In a robot's wrist, this gear takes the drive round a right angle and slows it about 4.5 times. Its pinion is a spur gear of 11 teeth, module 2, shift +0.4, 27 mm across the tips, with teeth 47 to 59 mm from this gear's axis. Heights count outward from the pinion's axis. The gear rides on a shaft with a 20 mm journal up to 9.2 mm and an involute spline, 20 teeth of module 0.8, from 20 to 27.5 mm; an M6 end screw with washer clamps it against a shim on a bearing ring at 7 mm. Screw heads of the bearing carrier, which turns separately, reach 13 mm high at radii of 23 to 31 mm. The housing is 118 mm across up to 25 mm, then 108 mm up to 34.5 mm. Peak torque is 36 Nm, in oil; 1,500 a year.

A spur pinion at a right angle calls for a face gear. With 49 teeth the ratio is 4.45, and since 49 and 11 share no factor, wear spreads over all teeth. The flanks lean from 16° at a radius of 48 mm to 37° at 58 mm; I keep the teeth within that band, where 36 Nm makes about 680 N.

The blank is turned from 16MnCr5, 116 mm across. A dish inside the teeth leaves an 8 mm web at 16 mm height, 3 mm clear of the screw heads. The back ends at 24 mm, inside the wide part of the housing.

The hub has a ground 20 mm pilot that centres it on the journal, then a broached spline. It ends 0.5 mm beyond the shaft, so the washer clamps it. Teeth are milled gap by gap, case hardened, then lapped with the pinion, as hardening warps them by hundredths and the gaps leave only 0.008 mm of play a side. Two M6 threads take a puller, as the gear must come off when its shim is changed.

CAD program (build123d, mm):

```python
"""Spin crown. z runs outward from the wrist's middle; the pinion's axis lies at z = 45, so a height in the brief is z - 45."""

import math
from collections import namedtuple
from build123d import *

PITCH = {3: 0.5, 4: 0.7, 5: 0.8, 6: 1, 8: 1.25, 10: 1.5, 12: 1.75, 16: 2}
NORMALS = {"+X": (1, 0, 0), "-X": (-1, 0, 0), "+Y": (0, 1, 0), "-Y": (0, -1, 0), "+Z": (0, 0, 1), "-Z": (0, 0, -1)}


def face_at(normal, x=0, y=0, z=0):
    """A work plane that looks along an axis. Its own axes are y, z on +X; -y, z on -X; x, z on -Y; -x, z on +Y; x, y on +Z; x, -y on -Z."""
    across = {"+X": "+Y", "-X": "-Y", "+Y": "-X"}.get(normal, "+X")
    return Plane((x, y, z), NORMALS[across], NORMALS[normal])


def moved(plane, u=0, v=0, w=0):
    return Plane(plane.from_local_coords((u, v, w)), plane.x_dir, plane.z_dir)


def polar(radius, degrees):
    return radius * math.cos(math.radians(degrees)), radius * math.sin(math.radians(degrees))


def circle_of(count, diameter, first=0):
    return [polar(diameter / 2, first + 360 * k / count) for k in range(count)]


def oblong(u0, u1, v0, v1, radius):
    return [(u0, v0, radius), (u1, v0, radius), (u1, v1, radius), (u0, v1, radius)]


def outline(corners, plane=Plane.XY):
    """A face through corners (u, v) or (u, v, radius)."""
    points, marks = [Vector(*c[:2]) for c in corners], []
    for k, (corner, p) in enumerate(zip(corners, points)):
        a, b = (points[k - 1] - p).normalized(), (points[(k + 1) % len(points)] - p).normalized()
        radius, half = (*corner, 0)[2], math.radians(a.get_angle(b)) / 2
        leg = radius / math.tan(half)
        marks.append((p + a * leg, p + (a + b).normalized() * (radius / math.sin(half) - radius), p + b * leg) if radius else (p,))
    edges = []
    for mark, following in zip(marks, marks[1:] + marks[:1]):
        edges += [Edge.make_three_point_arc(*mark)] if len(mark) == 3 else []
        edges += [Edge.make_line(mark[-1], following[0])] if (mark[-1] - following[0]).length > 1e-6 else []
    return plane * Face(Wire(edges))


def round_body(profile, plane=Plane.XY):
    """Corners (r, z) or (r, z, radius), revolved about the plane's normal."""
    return plane * Solid.revolve(outline(profile, Plane.XZ), 360, Axis.Z)


def rod(diameter, z0, z1, plane=Plane.XY):
    return Solid.make_cylinder(diameter / 2, z1 - z0, plane.offset(z0))


def prism(corners, z0, z1, plane=Plane.XY):
    return Solid.extrude(outline(corners, plane.offset(z0)), plane.z_dir * (z1 - z0))


Bore = namedtuple("Bore", "name at d depth rise cored lead", defaults=(0, 0, 0))  # cored: diameter that the cut leaves alone, here the hub's; lead: chamfer at the mouth
Holes = namedtuple("Holes", "name at spots d depth kind rise", defaults=("drilled", 0))  # drilled, pointed, flat, sunk, reamed, tapped, tapped through or fine


def pitch_of(holes):
    return {"tapped": PITCH.get(holes.d), "tapped through": PITCH.get(holes.d), "fine": 1.5}.get(holes.kind)


def drill_size(holes):
    """Diameter and depth of the drill's full width."""
    if pitch := pitch_of(holes):
        return round(holes.d - pitch, 2), holes.depth + 3 * pitch
    return (holes.d - 0.2, holes.depth + 1) if holes.kind == "reamed" else (holes.d, holes.depth)


def cut_by(feature):
    """The solids that a feature removes."""
    f = feature
    if isinstance(f, Holes) and f.kind == "sunk":
        return [round_body([(0, 0), (f.d / 2, 0), (0, -f.d / 2)], moved(f.at, *spot)) for spot in f.spots]
    if isinstance(f, Holes):
        d, depth = drill_size(f)
        tip = 0 if f.kind == "flat" else d / 2 * math.tan(math.radians(31 if f.kind == "pointed" else 20))
        pilot = [(d / 2, -f.depth), (d / 2, -depth)] if depth > f.depth else []
        return [round_body([(0, f.rise), (f.d / 2, f.rise), (f.d / 2, -f.depth), *pilot, (0, -depth - tip)], moved(f.at, *spot)) for spot in f.spots]
    if isinstance(f, Bore):
        r = f.d / 2
        mouth = [(r, -f.lead), (r + f.lead, 0), *[(r + f.lead, f.rise)] * (f.rise > 0)] if f.lead else [(r, f.rise)]
        return [round_body([(0, -f.depth), (r, -f.depth), *mouth, (0, f.rise)], f.at)]
    return [prism(f.corners, -getattr(f, "depth", 0), f.rise, f.at)]


def machine(features):
    if features:
        add([solid for feature in features for solid in cut_by(feature)], mode=Mode.SUBTRACT)


def steps(z, *lengths, inside=False, edge=0.5):
    """A turned outline (r, z) from z on, through (diameter, to z) steps and (diameter, to diameter, to z) cones. Each end is chamfered."""
    points = []
    for *d, to in lengths:
        points, z = points + [p for p in ((d[0] / 2, z), (d[-1] / 2, to)) if p not in points], to
    (r0, z0), (r1, z1), out = points[0], points[-1], edge if inside else -edge
    return [*([(r0 + out, z0), (r0, z0 + edge)] if r0 and edge else [points[0]]), *points[1:-1], *([(r1, z1 - edge), (r1 + out, z1)] if r1 and edge else [points[-1]])]


Turned = namedtuple("Turned", "outside inside", defaults=((),))


def half_section(turned):
    """Half of a turned piece's section, in the XZ plane."""
    ends = [(0, turned.outside[0][1]), (0, turned.outside[-1][1])]
    return outline([*turned.outside, *(turned.inside or ends)[::-1]], Plane.XZ)


Teeth = namedtuple("Teeth", "module count z0 z1 shift backlash", defaults=(0, 0.08))  # backlash: taken off each tooth
CLOSE = 0.005  # backlash of the wrist's gears, which are lapped together in pairs


def centres(a, b):
    return a.module * (a.count + b.count) / 2


def base_r(teeth):
    return teeth.module * teeth.count / 2 * math.cos(math.radians(20))


def involute(angle):
    return math.tan(angle) - angle


def tooth_half(teeth, r):
    """Half the degrees that a tooth spans at a radius."""
    angle = math.radians(20)
    at_base = (math.pi / 2 + 2 * teeth.shift * math.tan(angle) - teeth.backlash / teeth.module) / teeth.count + involute(angle)
    return math.degrees(at_base - involute(math.acos(min(base_r(teeth) / r, 1))))


Splineway = namedtuple("Splineway", "corners z0 z1")


def broach(way):
    corners = way.corners if isinstance(way, Splineway) else oblong(0, way.reach, -way.width / 2, way.width / 2, 0)
    add(prism(corners, way.z0, way.z1), mode=Mode.SUBTRACT)


SHAFT_TEETH, WRIST_WHEEL_TEETH = Teeth(1, 25, 0, 10, 0.5, CLOSE), Teeth(1, 65, 5.5, 14.5, -0.5, CLOSE)
PINION_Y = centres(SHAFT_TEETH, WRIST_WHEEL_TEETH)
SHIM_T = 0.5
WRIST_BEARING = (20, 42, 15)
PINION_SHAFT_TEETH, CROWN_TEETH, CROWN_RADII, CROWN_PLAY = Teeth(2, 11, -59, -47, 0.4, CLOSE), 49, (48, 58), 0.008
CROWN_RATIO = CROWN_TEETH / PINION_SHAFT_TEETH.count
CROWN_TIP, CROWN_FLANK_END, CROWN_ROOT, CROWN_WEB, CROWN_BACK = (PINION_Y + depth for depth in (9.8, 13.2, 14, 16, 24))
IDLER_BEARING = (20, 42, 12)
IDLER_BEARINGS_AT = (26, 40)
SPIN_CROWN_CUTS = [Holes("puller threads", face_at("+Z", z=CROWN_BACK), circle_of(2, 78), 6, CROWN_BACK - CROWN_WEB, "tapped through")]
IDLER_END = IDLER_BEARINGS_AT[1] + IDLER_BEARING[2]
SPLINE = Teeth(0.8, 20, 0, 0, 0, 0)
SPLINE_BORE = 15
SPLINE_CORNERS = [polar(r, 360 * k / SPLINE.count + side * tooth_half(SPLINE, r)) for k in range(SPLINE.count) for side in (-1, 1) for r in (7.55, 8, 8.45, 8.9)[::-side]]
SPIN_HUB = (IDLER_END + SHIM_T, 73)
SPIN_CROWN = Turned(steps(SPIN_HUB[0], (27, CROWN_TIP), (2 * CROWN_RADII[1], CROWN_BACK), (27, SPIN_HUB[1])), steps(SPIN_HUB[0], (WRIST_BEARING[0], 56), (SPLINE_BORE, SPIN_HUB[1]), inside=True))
SPIN_CROWN_DISH = Bore("dish inside the teeth", face_at("-Z", z=CROWN_WEB), 2 * CROWN_RADII[0], 0, CROWN_WEB - CROWN_TIP, 30)
SPIN_CROWN_SPLINE = Splineway(SPLINE_CORNERS, *SPIN_HUB)
CROWN_SECTIONS = (47.5, 50, 53, 56, 58.5)


def crown_slope(radius):
    """At each radius a face gear's gap is that of the rack which the pinion's involute drives at this radius's speed."""
    return math.acos(base_r(PINION_SHAFT_TEETH) * CROWN_RATIO / radius)


def crown_half_gap(radius, z):
    base, slope = base_r(PINION_SHAFT_TEETH), crown_slope(radius)
    return (base * (slope + math.radians(tooth_half(PINION_SHAFT_TEETH, base))) - (z - PINION_Y) * math.sin(slope)) / math.cos(slope) + CROWN_PLAY


def cut_crown():
    sections = []
    for r in CROWN_SECTIONS:
        a, b, c, d = (Vector(r, side * crown_half_gap(r, z), z) for side, z in ((-1, CROWN_TIP - 0.2), (-1, CROWN_FLANK_END), (1, CROWN_FLANK_END), (1, CROWN_TIP - 0.2)))
        sections.append(Wire([Edge.make_line(a, b), Edge.make_three_point_arc(b, (r, 0, CROWN_ROOT), c), Edge.make_line(c, d), Edge.make_line(d, a)]))
    gap = Solid.make_loft(sections)
    add([Rot(0, 0, 360 * k / CROWN_TEETH) * gap for k in range(CROWN_TEETH)], mode=Mode.SUBTRACT)


with BuildPart() as piece:
    revolve(half_section(SPIN_CROWN), Axis.Z)
    add(cut_by(SPIN_CROWN_DISH)[0] - rod(SPIN_CROWN_DISH.cored, *SPIN_HUB), mode=Mode.SUBTRACT)
    machine(SPIN_CROWN_CUTS)
    broach(SPIN_CROWN_SPLINE)
    cut_crown()

result = piece.part
```
